This plate closes the arm end of a horizontal motor housing and ties it to the robot's bowl above. Everything is welded. Measure from the housing's axis and the plate's outer face.

- Housing tube: 170 mm outside, joined to the rear face. A half-round neck of the same diameter rises from it, leaning 12 degrees toward the robot's centre line.
- Gearbox seat: 148 mm across, on the axis, with one flat 71 mm from its centre that must face straight up. Its collar, 158 mm across and 6 mm thick, lies on the plate's outer face.
- Bowl: 500 mm across, crown radius 400 mm, knuckle 50 mm. The crown's lowest point, if it had no flat in its middle, is 58 mm above the axis; the bowl's centre line is 170 mm to the side. The outer face lies 35 mm from the upright plane through that centre line.

The gearbox reacts up to 200 N m in the plate's plane. The outer face is washed with hot jets. Yearly need: 240.

A flat plate with a shaped outline suits laser cutting, in 316L stainless steel to weld with its neighbours; its low carbon keeps the metal beside the welds from corroding. The lower half is a semicircle of 85 mm radius, flush with the tube. The sides run up along the neck, and the top edge follows the bowl with a small gap for the weld.

The opening is a D, 0.1 mm larger all round than the seat. Its flat is turned 12 degrees from the plate's own upright, so the seat can go in only one way and its flat faces up when the neck leans.

The plate is 15 mm thick. At the top edge, 200 N m gives about 200,000 / (15 × 170² / 6) = 2.8 MPa, so thickness serves stiffness, not strength. About 11 mm of metal remains round the seat. The outer face's edge gets a 3 mm radius at the bottom and up both sides, as a sharp rim would hold soil.

The part in build123d (millimetres):

```python
"""End plate. The origin is on the housing's axis, in the rear face; the outer face is at z = 15. Y runs up the leaning neck, x toward the robot's centre line."""

import math
from build123d import *

SHOULDER_R = 170
BOWL_R, BOWL_CROWN, BOWL_KNUCKLE = 250, 400, 50
BOWL_Z = 73
POD_R = 85
POD_LIFT = 15
NECK_LEAN = 12
PLATE_X, PLATE_T, PLATE_ROUND = -35, 15, 3
SEAT_D = 148
SEAT_FLAT = 71  # from the seat's centre; it clocks the seat in its plate
WELD_GAP = 0.1  # cut and spun edges are dressed to this at fit-up


def bowl_under(r):
    """Height of the bowl's outer skin at radius r, above the shoulder axis, which lies POD_LIFT under the housing's axis."""
    centre = BOWL_R - BOWL_KNUCKLE
    if r <= centre * BOWL_CROWN / (BOWL_CROWN - BOWL_KNUCKLE):
        return BOWL_Z + BOWL_CROWN - math.sqrt(BOWL_CROWN ** 2 - r ** 2)
    level = BOWL_CROWN - math.sqrt((BOWL_CROWN - BOWL_KNUCKLE) ** 2 - centre ** 2)
    return BOWL_Z + level - math.sqrt(max(BOWL_KNUCKLE ** 2 - (r - centre) ** 2, 0))


def neck_reach(across, x):
    """How far the bowl is from the housing's axis along the leaning neck, at a place across the neck and at x, which here runs along that axis from the bowl's centre line."""
    sin, cos = math.sin(math.radians(NECK_LEAN)), math.cos(math.radians(NECK_LEAN))
    low, high = 0, 200
    for _ in range(40):
        along = (low + high) / 2
        r = math.hypot(x, -SHOULDER_R + across * cos + along * sin)
        low, high = (along, high) if POD_LIFT - across * sin + along * cos < bowl_under(r) else (low, along)
    return low


top = [(u, min(neck_reach(u, x) for x in (PLATE_X, PLATE_X - PLATE_T)) - 2 * WELD_GAP) for u in (-POD_R, -POD_R + 15, 0, POD_R)]
with BuildPart() as plate:
    with BuildSketch():
        with BuildLine():
            Polyline((-POD_R, 0), top[0], top[1])
            ThreePointArc(*top[1:])
            Line(top[3], (POD_R, 0))
            ThreePointArc((POD_R, 0), (0, -POD_R), (-POD_R, 0))
        make_face()
    extrude(amount=PLATE_T)
    rim = plate.edges().group_by(Axis.Z)[-1]
    fillet(rim.filter_by(lambda edge: min(v.Y for v in edge.vertices()) < 1), PLATE_ROUND)
    with BuildSketch():
        Circle(SEAT_D / 2 + WELD_GAP)
        with Locations(Rot(0, 0, NECK_LEAN) * Pos(0, SEAT_FLAT + WELD_GAP)):
            Rectangle(SEAT_D, SEAT_D, align=(Align.CENTER, Align.MIN), mode=Mode.SUBTRACT)
    extrude(amount=PLATE_T, mode=Mode.SUBTRACT)

result = plate.part
```
